This is the fixed part of a drone's outrunner motor: it carries bearings and stator and bolts to the arm. Heights are from its underside.

- Arm: flat deck with a pilot ring just under 24 mm in diameter, 2 mm high. Four M4 screws on a 46 mm circle reach 6 mm up.
- Two 6001 bearings (12 × 28 × 8 mm) at 6–14 and 21–29 mm, with a loose spacer between their outer rings. A 28 mm bore circlip above them takes the thrust.
- Stator: bore 36 mm, outside 96 mm, from 15 to 33 mm, bonded on.
- The turning bell is 110 mm across. Its rim ends at 12 mm, and its fan vanes start at 36 mm.
- Three 4.5 mm leads, 10 mm apart, enter from one side at 6.5 mm.
- Thrust 162 N upward; torque 6.3 N m.
- The fan needs air from below.
- Spray and dust. 4,000 a year.

A dish with a central tower does all this, and die casting in A380 gives its thin floor, air holes and bosses at once. Only the surfaces that locate something are turned, with 0.6 mm of stock: the pilot bore, the bearing seat, the tower and the stator's seat. One setting keeps them in line.

The tower is 36 mm outside and 33 mm high, and its 27.99 mm bore holds the bearings tight. Thrust ends in the circlip's groove, 0.7 mm deep: 162/(π × 28 × 0.7) = 2.6 MPa. The bond to the stator sees 6,300/(2,036 × 18) = 0.17 MPa.

Four bosses rise from the 2.5 mm floor to 15 mm. They seat the stator and hold the M4 threads, 9 mm deep.

The rim is 114 mm across and 11 mm high, which leaves a gap of only 1 mm under the bell's rim. Eight 15 mm holes let air in, and a 27 mm notch passes the leads.

The model, in CadQuery:

```python
"""Motor base."""

import math
import cadquery as cq

DRAFT = 1  # moulded and die-cast walls
PITCH = {3: 0.5, 4: 0.7, 5: 0.8, 6: 1, 10: 1}
MOTOR_PCD = 46
PILOT_D = 24
CAST_WALL = 2.5
PHASE_YS = (-10, 0, 10)
BASE_D, BASE_H, TOWER_D, TOWER_H = 114, 11, 36, 33
BEARING = (12, 28, 8)  # 6001
BEARING_ZS = (6, 21)
STATOR_Z = 15
BEARING_SEAT = BEARING[1] - 0.01
GROOVE_BORE_CLIP = (29.4, 1.3)
STOCK = 0.6  # on the faces of die castings that are turned


def tan(degrees):
    return math.tan(math.radians(degrees))


def drilled(d, depth, tap):
    """The room that a hole takes: the thread at its major diameter, then the drill with its point."""
    r = (d - PITCH[d]) / 2
    return turned([(0, -1), (d / 2, -1), (d / 2, tap), (r, tap), (r, depth), (0, depth + r / tan(59))])


def turned(profile):
    """A solid of revolution from (radius, place along the axis) points."""
    return cq.Workplane("XZ").polyline(profile).close().revolve(360, (0, 0), (0, 1))


CLIP_Z = BEARING_ZS[1] + BEARING[2]  # the bore circlip, above the upper bearing
BASE_BORE = [(PILOT_D / 2, BEARING_ZS[0]), (BEARING_SEAT / 2, BEARING_ZS[0]), (BEARING_SEAT / 2, TOWER_H - 0.5), (BEARING_SEAT / 2 + 0.5, TOWER_H)]
BASE_TOWER = [(TOWER_D / 2 - 0.5, TOWER_H), (TOWER_D / 2, TOWER_H - 0.5), (TOWER_D / 2, STATOR_Z), (32, STATOR_Z)]


def base_casting():
    r, tower, bore = BASE_D / 2, TOWER_D / 2 + STOCK, BEARING[1] / 2 - STOCK
    base = turned([(PILOT_D / 2 - STOCK + 0.1, 0), (r, 0), (r - 0.3, BASE_H), (r - 2.5, BASE_H), (r - 3, CAST_WALL + 1), (r - 4, CAST_WALL), (tower + 1.6, CAST_WALL), (tower + 0.6, CAST_WALL + 1),
                   (tower - 0.2, TOWER_H), (bore + 0.2, TOWER_H), (bore - 0.5, BEARING_ZS[0] + STOCK), (PILOT_D / 2 - STOCK - 0.2, BEARING_ZS[0] + STOCK)])
    bosses = (  # screw bosses, on which the stator seats
        cq.Workplane("XY", origin=(0, 0, CAST_WALL))
        .polarArray(MOTOR_PCD / 2 - 1.5, 45, 360, 4)
        .slot2D(11.5, 8)
        .extrude(STATOR_Z + STOCK - CAST_WALL, taper=1.5 * DRAFT)
    )
    inlet = cq.Solid.makeCone(7.4, 7.5, CAST_WALL)
    inlets = cq.Workplane("XY").polarArray(42, 22.5, 360, 8).eachpoint(lambda loc: inlet.moved(loc))  # air inlets
    notch = (  # notch for the phase leads
        cq.Workplane("XY", origin=(-r, 0, 4))
        .rect(14, 2 * PHASE_YS[-1] + 7)
        .extrude(BASE_H, taper=-3 * DRAFT)
    )
    return base.union(bosses).cut(inlets).cut(notch)


screw_hole = drilled(4, 11.5, 9).val()
BASE_HOLES = cq.Workplane("XY").polarArray(MOTOR_PCD / 2, 45, 360, 4).eachpoint(lambda loc: screw_hole.moved(loc))

result = (
    base_casting()
    .cut(turned([(0, -1), (PILOT_D / 2, -1), *BASE_BORE, *BASE_TOWER, (32, 40), (0, 40)]))
    .cut(cq.Workplane("XY", origin=(0, 0, CLIP_Z)).circle(GROOVE_BORE_CLIP[0] / 2).extrude(GROOVE_BORE_CLIP[1]))
    .cut(BASE_HOLES)
)
```
